This block tilts a vacuum head that holds panes up to 600 kg. Datum: the tilt pin's axis; "ahead" is toward the glass.

- Tilt pin 25 mm, in two bushes 28 mm outside and 20 mm long, between plates 90 mm apart.
- A link tilts it by a 25 mm pin, 26 mm ahead and 124 mm up, with up to 36 kN. The link's end is a fork 66 mm wide, 22 mm in radius, with a 26 mm slot.
- A spindle, 40 mm in diameter, enters 45 mm deep from a flat face 100 mm ahead, 85 mm up. Four M8 screws hold it, ±22 mm across and ±29 mm in height from its axis, with 15 mm of thread.
- A bracket with a 64.2 mm wide groove straddles the block at that face, 10 mm deep, and puts 883 N m on its sides.
- Two 8 mm hoses enter from the left through an M25 x 1.5 gland and turn into the hollow spindle.
- Outdoors, 60 a year.

Tilt pin, link pin, spindle and hoses all meet within about 180 mm, so one solid block is simpler than a weldment and keeps the bores true. It is flame cut from S355 plate, faced to 64 mm for the bracket's groove, then milled, bored and zinc plated.

Round the link pin, both sides are cut back by 19.5 mm. That leaves a lug 25 mm wide for the fork's 26 mm slot, and almost 3 mm between the fork's end and the step as it swings. The lug bears at 36,000 / (25 x 25) = 58 MPa. An M6 hole from the top takes a set screw to hold the link's pin.

The spindle's seat is 48 mm deep. Behind it a 32 mm bore runs on to meet the gland's hole, 38 mm ahead of the tilt pin, and gives the hoses room to turn. The M8 threads are 18 mm deep.

The part in FreeCAD (millimetres):

```python
"""Head carrier. Drawn as (y, z) from the tilt pin: y is ahead and z up, along the program's X and Y; its Z points to the right."""

import math
import FreeCAD as App
import Part
from FreeCAD import Vector

PLATE = 10
PIN_D = 25
CARRIER_W = 64
CARRIER_Y = 100
LUG_W = 25
LINK_PIN = (26, 124)
LUG_TOP = 147
SPINDLE_Z = 85
SPINDLE_D = 40
SPINDLE_IN = 55
SPINDLE_SCREWS = [(x, z) for x in (-22, 22) for z in (-29, 29)]
SPINDLE_SEAT = SPINDLE_IN - PLATE + 3
HOSE_WAY, HOSE_GLAND, HOSE_ROOM = (38, SPINDLE_Z), (25, 23.5, 12), 32  # the gland's place, its M25 x 1.5 with core and depth, and the room in which the hoses turn
PITCH = {3: 0.5, 4: 0.7, 5: 0.8, 6: 1, 8: 1.25, 10: 1.5, 12: 1.75, 16: 2}
TAP_DRILL = {3: 2.5, 4: 3.3, 5: 4.2, 6: 5, 8: 6.8, 10: 8.5, 12: 10.2, 16: 14}


def rounded(corners):
    """A flat face through corners (u, v) or (u, v, radius)."""
    points, runs = [Vector(c[0], c[1], 0) for c in corners], []
    for k, (corner, p) in enumerate(zip(corners, points)):
        if len(corner) < 3:
            runs.append([p])
            continue
        back, on = (points[k - 1] - p).normalize(), (points[(k + 1) % len(points)] - p).normalize()
        half, r = math.acos(back.dot(on)) / 2, corner[2]
        runs.append([p + back * (r / math.tan(half)), p + (back + on).normalize() * (r / math.sin(half) - r), p + on * (r / math.tan(half))])
    edges = []
    for run, following in zip(runs, runs[1:] + runs[:1]):
        if len(run) == 3:
            edges.append(Part.Arc(*run).toShape())
        if (run[-1] - following[0]).Length > 1e-6:
            edges.append(Part.makeLine(run[-1], following[0]))
    return Part.Face(Part.Wire(edges))


def bore(part, at, way, d, depth):
    """A hole in the part."""
    return part.cut(Part.makeCylinder(d / 2, depth, Vector(*at), Vector(*way)))


def tapped(part, at, way, d, depth, core=None, core_depth=None):
    """A blind thread in the part, with its core hole; metric coarse unless the core is given."""
    part = bore(part, at, way, d, depth)
    return bore(part, at, way, core or TAP_DRILL[d], core_depth or depth + 3 * PITCH[d])


CARRIER = [(-32, -32, 30), (55, -32, 30), (CARRIER_Y, 40), (CARRIER_Y, 126), (50, LUG_TOP, 24), (3, LUG_TOP, 22), (3, 50, 20), (-32, 28, 30)]
CARRIER_RELIEF = [(54, 165), (-26, 165), (-26, 81), (54, 107, 12)]

part = rounded(CARRIER).translated(Vector(0, 0, -CARRIER_W / 2)).extrude(Vector(0, 0, CARRIER_W))
for place, d in (((0, 0), PIN_D + 3), (LINK_PIN, PIN_D), (HOSE_WAY, HOSE_GLAND[1])):
    part = bore(part, (*place, -CARRIER_W / 2), (0, 0, 1), d, CARRIER_W)
for z in (LUG_W / 2, -CARRIER_W / 2):
    relief = rounded(CARRIER_RELIEF).translated(Vector(0, 0, z))
    part = part.cut(relief.extrude(Vector(0, 0, (CARRIER_W - LUG_W) / 2)))
part = bore(part, (*LINK_PIN, 0), (0, 1, 0), 6, LUG_TOP)
part = bore(part, (CARRIER_Y, SPINDLE_Z, 0), (-1, 0, 0), SPINDLE_D, SPINDLE_SEAT)
part = bore(part, (CARRIER_Y, SPINDLE_Z, 0), (-1, 0, 0), HOSE_ROOM, CARRIER_Y - HOSE_WAY[0])
part = bore(part, (*HOSE_WAY, -CARRIER_W / 2), (0, 0, 1), HOSE_GLAND[0], HOSE_GLAND[2])
for x, z in SPINDLE_SCREWS:
    part = tapped(part, (CARRIER_Y, SPINDLE_Z + z, x), (-1, 0, 0), 8, 18)

result = part.removeSplitter()
Part.show(result)
```
